This part clamps a 1.5 mm rubber skirt that seals the floor gap under each end of a sweeping roller. Four M4 button-head screws, 2.2 mm high and 7.6 mm across, lie 23 mm above the floor, 18 and 30 mm either side of the roller's axis, and the skirt's neck there is 76 mm wide with its top at 29 mm; the steel skid beside it ends 16 mm above the floor and must stay the lowest metal. At one end the bristles turn 7.4 mm from the wall that the skirt lies on. The rubber drags on gritty floors, and 2,000 are needed a year.

Rubber under four bare screw heads would lift between them, most of all over the 36 mm in the middle, so a stiff strip has to spread the clamping.

The bristles settle the thickness. Rubber, strip and screw head come to 1.5 + 2 + 2.2 = 5.7 mm of the 7.4 mm, which leaves 1.7 mm. A 4 mm strip would put the heads into the bristles. So it is 2 mm S235, laser-cut flat and powder-coated.

It is 76 mm long, like the rubber's neck, and 12 mm high. That runs from 17 to 29 mm above the floor, so it stays 1 mm above the skid's edge and still leaves 2 mm beyond each screw head. Corners have a 3 mm radius, and the holes are 4.5 mm. It is symmetrical, so one piece serves both ends of the roller.

CAD program (CadQuery, mm):

```python
"""Skirt strip."""

import cadquery as cq

SIDES = (1, -1)
CLEAR = {3: 3.4, 4: 4.5, 5: 5.5, 6: 6.6, 8: 9}  # ISO 273 medium
ROLLER_D = 110
SKIRT_Z = 23
SKIRT_HALF = (38, 61)
THIN = 2
ROLLER_Z = ROLLER_D / 2
SKIRT_SCREWS = [(s * y, SKIRT_Z - ROLLER_Z) for s in SIDES for y in (18, 30)]


def side_seal(t):
    """A flat piece t thick with the skirt's four screw holes. The origin is the roller's axis, 55 above the floor, and y points up."""
    return (
        cq.Workplane("XY")
        .moveTo(0, SKIRT_Z - ROLLER_Z)
        .rect(2 * SKIRT_HALF[0], 2 * 6)
        .extrude(t)
        .edges("|Z")
        .fillet(3)
        .pushPoints(SKIRT_SCREWS)
        .circle(CLEAR[4] / 2)
        .cutThruAll()
    )


result = side_seal(THIN)
```
